- Covers the three live power terminals at one end of an 80 A, 400 V contactor. A 12 mm finger must not reach metal from the front.
- Datum: middle terminal screw's axis, at the barriers' top. "Out" is toward the cables.
- Poles are 24 mm apart, in bays 20.4 mm wide.
- Screws: 10 mm diameter, standing 2.5 mm above the datum when open, turned from above by a 4 mm hexagon key.
- Steel cages: 17.6 mm wide, top 11 mm down, outer face 7 mm out. They slide in from the cable end, and only this part keeps them in.
- Cable space: 33 to 23 mm down, for conductors up to 9.2 mm across.
- Housing ledge: edge 8 mm out, top 40 mm down at the barbs, underside 42.7 mm down.
- Housing guides: 33 to 10.5 mm down, overlapping each bay's edges; inner faces 10.6 mm out at the foot, 10.8 mm at the top.
- The front cover ends 7.5 mm inward; at one end, 7.2 mm up, only 4.5 mm.
- Dry cabinet; fitted by hand; 200,000 a year.

The openings must admit a 9.2 mm conductor and a key but stop a 12 mm finger. Each cable mouth is therefore 13.4 mm wide and 11 mm high under its middle tongue, and each tool hole is 7 mm. The 10 mm screws can't come out through those holes either.

The tool holes must keep a finger off the screws. The standard 12 mm test finger has a tip of 4 mm radius, which would pass a 9.3 mm hole, and the open outer screws lie only 3.1 mm below the roof's top. The tip enters a 7 mm hole by only 4 − √(4² − 3.5²) = 2.1 mm, which leaves 1 mm. The key sets the lower limit, because each screw can slide with its cage, 0.2 mm inward and 1.2 mm out to the skirt. The holes therefore lie 0.5 mm out from the screws' axes, in the middle of that travel. The key, 4.6 mm across its corners, then needs 4.6 + 2 × 0.7 = 6 mm, and the rest is for play and draft.

From the cable end, the same tip does enter an empty mouth and touches live metal. The need covers only the front, so the instructions must say to cut the supply before anyone reaches in there.

It is moulded in unfilled polyamide, since it carries no clamping force and has to flex when fitted. One pull along the cables forms mouths, ribs and barbs; only the tool holes need cores from above.

- **Skirts:** three, 19.9 mm wide, drop into the bays. They stand 1.2 mm in front of the cages, which are too wide for the mouths and so stay in.
- **Barbs:** they catch 0.9 mm under the ledge. The guides limit outward bending to 0.1 mm at their foot. The barbs meet the ledge's top only 7 mm lower, and to pass it the skirts must bend a further 0.8 mm below the guides. Held rigid there, 2.3 mm of polyamide would stretch by 1.5 × 2.3 × 0.8 / 7² = 5.6%, over the 4% or so that it stands once. But the skirts can also bow inward over the 26 mm from the guides' foot up to the ribs, which leaves 2.3 × 0.8 / (2 × (7² / 3 + 7 × 26 / 4)) = 1.5%. The strips beside the mouths have a third of the width and 0.8 of the bending moment, so they stretch by less than 1.5 × 0.8 × 3.1 = 3.7%. The barbs should therefore pass; to be tested, with the push that it takes.
- **Ribs:** a pair 10.8 mm apart walls in each screw, because the open screws rise above the barriers.
- **Roof:** 2 mm thick and arched.

CAD program (build123d, mm):

```python
"""Shroud. The brief's datum lies at (0, 40, 121); out is +y and up is +z."""

from math import radians, tan
from build123d import *

DRAFT = 0.6
PLAY = 0.3
BOTH = (-1, 1)
PITCH = 24
HALF_W = 36.5
TOP = 130
POLES = (-PITCH, 0, PITCH)
DECK = 83
LID_Z = 111
BARRIER_TOP = 121
LID_Y = 32.5
FACE_Y = 50.5
CHAMBER = 10.2
DECK_T = 2.5
DECK_Y = 48
CAGE_FLOOR = 4
CAGE_WINDOW = (12.8, 15)
CAGE_ROOF = 10
CAGE_SINK = 2
CAGE_Z = DECK - CAGE_SINK
CAGE_H = CAGE_FLOOR + CAGE_WINDOW[1] + CAGE_ROOF
BAR_T = 3
BAR_Z = CAGE_Z + CAGE_FLOOR
TERMINAL_Y = 40
TOOL_Y = TERMINAL_Y + 0.5  # the screws slide with their cages, from 0.2 inward to 1.2 out
SKIRT_Y, SKIRT_Z, TOOL_HOLE, MOUTH_W, MOUTH_Z = 48.2, 75, 7, 13.4, (BAR_Z + BAR_T, 103)
MOUTH_TONGUE = (8, 99)
ARCHES = ((LID_Y - 1, 128, 126), (FACE_Y + 1, 127.7, 123))  # y, height in the middle and at the sides
HOLLOW_R, HOLLOWS = 30, ((SKIRT_Z, TOP, 0.6), (MOUTH_Z[0] + 1, TOP, 1.2), (82.5, 85, 1.1), (SKIRT_Z, 79.5, 1.1))  # from, to, depth


def pm(half, about=0):
    return about - half, about + half


def Block(x, y, z, pull="z", r=0, mode=Mode.ADD):
    """A moulded wall, rib or pocket. It narrows by the draft from the first to the second value along the pull."""
    plane, u, v, span = {"x": (Plane.YZ, y, z, x), "y": (Plane.ZX, z, x, y), "z": (Plane.XY, x, y, z)}[pull]
    root = Face.make_rect(abs(u[1] - u[0]), abs(v[1] - v[0]))
    root = root.fillet_2d(r, root.vertices()) if r else root
    solid = Solid.extrude_taper(root, (0, 0, abs(span[1] - span[0])), DRAFT)
    place = Location((sum(u) / 2, sum(v) / 2, span[0]), (0 if span[1] > span[0] else 180, 0, 0))
    return BasePartObject(plane.location * place * solid, mode=mode)


def Peg(d, z, mode=Mode.ADD):
    """A moulded boss or hole along z, of diameter d at the first level."""
    height = abs(z[1] - z[0])
    root = Plane((0, 0, z[0]), x_dir=(1, 0, 0), z_dir=(0, 0, z[1] - z[0]))
    return BasePartObject(Solid.make_cone(d / 2, d / 2 - height * tan(radians(DRAFT)), height, root), mode=mode)


def crown(drop=0):
    """The room above a shroud's arched top, which falls toward the corners of its face."""
    with BuildPart() as room:
        for y, middle, edge in ARCHES:
            with BuildSketch(Plane.XZ.offset(-y)):
                with BuildLine():
                    arch = ThreePointArc((-HALF_W - 1, edge - drop), (0, middle - drop), (HALF_W + 1, edge - drop))
                    Polyline(arch @ 1, (HALF_W + 1, TOP + 30), (-HALF_W - 1, TOP + 30), arch @ 0)
                make_face()
        loft(ruled=True)
    return room.part


def tool_holes():
    return [Pos(x, TOOL_Y) * Peg(TOOL_HOLE, (TOP, BARRIER_TOP), mode=Mode.PRIVATE) for x in POLES]


back, hook, inside = LID_Y + PLAY, CAGE_Z - DECK_T - 0.25, PITCH + CHAMBER
with BuildPart() as hollow:
    Block(pm(inside), (back, SKIRT_Y), (LID_Z, TOP), "y")
    add(crown(2), mode=Mode.SUBTRACT)
with BuildPart() as shroud:
    Block(pm(HALF_W - 0.2), (SKIRT_Y, back), (BARRIER_TOP, TOP), "y")
    add(hollow.part, mode=Mode.SUBTRACT)
    Block(pm(HALF_W - 0.2), (SKIRT_Y, FACE_Y), (BARRIER_TOP, TOP), "y")
    with Locations(*[(x, 0) for x in POLES]):
        Block(pm(CHAMBER - 0.25), (SKIRT_Y, FACE_Y), (SKIRT_Z, BARRIER_TOP + 1), "y")
        Block(pm(MOUTH_W / 2), (FACE_Y, SKIRT_Y), MOUTH_Z, "y", mode=Mode.SUBTRACT)
        Block(pm(MOUTH_TONGUE[0] / 2), (SKIRT_Y, FACE_Y), (MOUTH_TONGUE[1], MOUTH_Z[1] + 1), "y")
        for s in BOTH:  # ribs hold the cage down and wall its screw in
            Block((s * 5.4, s * 7.2), (SKIRT_Y, back + 0.2), (CAGE_Z + CAGE_H + PLAY, TOP), "y")
    add(crown(), mode=Mode.SUBTRACT)
    for x in POLES:
        with BuildSketch(Plane.YZ.offset(x)):  # barb
            Polygon((SKIRT_Y, hook - 3), (SKIRT_Y, hook), (DECK_Y - 0.9, hook), (DECK_Y - 0.9, hook - 0.6), align=None)
        extrude(amount=4, both=True)
        for low, high, depth in HOLLOWS:  # hollow, ribbed face
            with Locations((x, FACE_Y + HOLLOW_R - depth, (low + high) / 2)):
                Cylinder(HOLLOW_R, high - low, mode=Mode.SUBTRACT)
    add(tool_holes(), mode=Mode.SUBTRACT)

result = shroud.part
```
